This is the upper deck of a quadcopter frame. It ties the posts together and carries the battery. Datum: middle of the controller stack, nose at −y.

Its supports, all with M3 threads, are two camera cheeks at (±13, −65.8) and 5 mm posts at (±12, −29.3), (±14.8, 30.5) and (±16, 77.2). An action camera mount sits on the front four screws and passes down 16 N. A strapped battery lies behind it, on a 2 mm rubber pad that is glued to the deck and has the same seven windows, and pulls or presses with 25 N; its lead must get down through the deck, and chafed wires must not short through it. M3 x 8 screws need at least 3.5 mm of thread under the deck and a 1.7 mm thick mount seat.

Between the cheeks a flight camera tilts up to 45° about an axis at y = −64, 13.5 mm below the deck. Its lens, about 14 mm wide, needs room. The propeller discs come to 26.9 mm from the centre line. At the tail the three sockets of an antenna mount lean up past the deck, from y = 78 rearward and within 13 mm of the centre line. Yearly need: 5000. It flies outdoors.

With 25 N in the middle of the longest span, 59.8 mm, the deck sees 25 × 59.8 / 4 = 374 N mm. At 2.5 mm thick, with about 24 mm of width left beside the windows, that is 15 MPa, which phenolic laminate carries. The sheet also insulates. The thickness leaves 8 − 1.7 − 2.5 = 3.8 mm of thread at the front screws.

The plate is routed, with 3.2 mm screw holes. It is about 151 mm long, 31 mm wide at its narrow parts and 45 mm under the battery, inside the propellers' room. A notch 16 mm wide and 10.5 mm deep splits the front edge into two prongs, so the lens can swing up between the screws. Seven windows under the battery and one at the nose save mass. None of them passes the battery's plug, as a common XT60 is about 16 x 8 mm. So the stack's power lead must be threaded up, one wire through each of the two rearmost windows, before its own plug is soldered on. These are 5.2 mm wide and reach y = 65; a usual battery, about 75 mm long, ends near y = 52 if it is strapped close behind the camera mount. The nose window is no way up, as the mount covers it. A notch about 10 mm deep in the tail edge clears the antenna sockets. Two 1.6 mm holes near the tail take a tie of thin cord; a 2.5 mm cable tie does not pass them.

The part in CadQuery (millimetres):

```python
"""Top plate."""

import cadquery as cq

PLATE_T = 2.5
M3_CLEAR = 3.2
NOSE_POST = (13, -65.8)
FRONT_POST = (12, -29.3)
MID_POST = (14.8, 30.5)
TAIL_POST = (16, 77.2)
FORK_Y, FORK_HALF, NOTCH_Y = -70.5, 8, -60
FORK = [(0, NOTCH_Y, 0), (FORK_HALF, NOTCH_Y, 7.5), (FORK_HALF, FORK_Y, 2.5), (16.7, FORK_Y, 4), (16.7, -48, 4), (15.4, -44.5, 6)]
WAIST = [(17.2, -1.5, 38), (23, 15.5, 6)]
TOP_HALF = [*FORK, (15.4, -28, 30), (21.2, -16, 6), *WAIST, (19.7, 23.5, 10), (19, 30, 10), (15.8, 36.5, 8), (15.8, 64, 5),
            (19.2, 69, 5), (19.2, 81, 4.5), (11, 81, 3), (5.5, 74, 5), (0, 71, 3)]
TOP_NOSE_WINDOW = [(0, -51.3, 10), (8.6, -50.8, 2), (0, -34.2, 1.2)]
TOP_TIE_HOLE, TOP_TIE_D = (10, 74.6), 1.6
WINDOW_R = 0.8
DECK_DIAMOND = [(0, 18.7, WINDOW_R), (5.9, 27, 1.5), (0, 41.5, WINDOW_R)]
DECK_WINDOWS = [
    [(4.4, -24.2, WINDOW_R), (12, -19.7, WINDOW_R), (4.4, -7, WINDOW_R)],
    [(11.2, -8.5, WINDOW_R), (10.6, 5, 30), (15.2, 16.8, 1.5), (11, 22, WINDOW_R), (4.3, 11.5, 2), (4.3, 0.5, 2)],
    [(9.2, 38.8, WINDOW_R), (9.2, 66.5, WINDOW_R), (4, 60, 1.5), (4, 48, 2)],
]


def both(place):
    """A place on the left and its twin on the right."""
    return [place, (-place[0], place[1])]


MOUNT_SCREWS = [*both(NOSE_POST), *both(FRONT_POST)]
REAR_POSTS = [*both(MID_POST), *both(TAIL_POST)]


def flipped(corners):
    return [(-x, y, r) for x, y, r in corners]


def about_y(half):
    """The whole outline from the half at x >= 0."""
    whole = [*half, *flipped([c for c in reversed(half) if c[0]])]
    return [c for k, c in enumerate(whole) if c[0] or not whole[k - 1][1] == c[1] == whole[(k + 1) % len(whole)][1]]


def rounded(corners):
    """A flat shape through corners (x, y, radius)."""
    shape = cq.Sketch().polygon([c[:2] for c in [*corners, corners[0]]])
    for x, y, radius in corners:
        if radius:
            shape = shape.reset().vertices(cq.selectors.NearestToPointSelector((x, y, 0))).fillet(radius)
    return shape.reset()


def deck_windows():
    windows = [rounded(about_y(DECK_DIAMOND))]
    for window in DECK_WINDOWS:
        windows += [rounded(window), rounded(flipped(window))]
    return windows


windows = (
    cq.Workplane("XY")
    .placeSketch(*deck_windows(), rounded(about_y(TOP_NOSE_WINDOW)))
    .extrude(PLATE_T)
)
screw_holes = (
    cq.Workplane("XY")
    .pushPoints([*MOUNT_SCREWS, *REAR_POSTS])
    .circle(M3_CLEAR / 2)
    .extrude(PLATE_T)
)
tie_holes = (
    cq.Workplane("XY")
    .pushPoints(both(TOP_TIE_HOLE))
    .circle(TOP_TIE_D / 2)
    .extrude(PLATE_T)
)

result = (
    cq.Workplane("XY")
    .placeSketch(rounded(about_y(TOP_HALF)))
    .extrude(PLATE_T)
    .cut(windows)
    .cut(screw_holes)
    .cut(tie_holes)
)
```
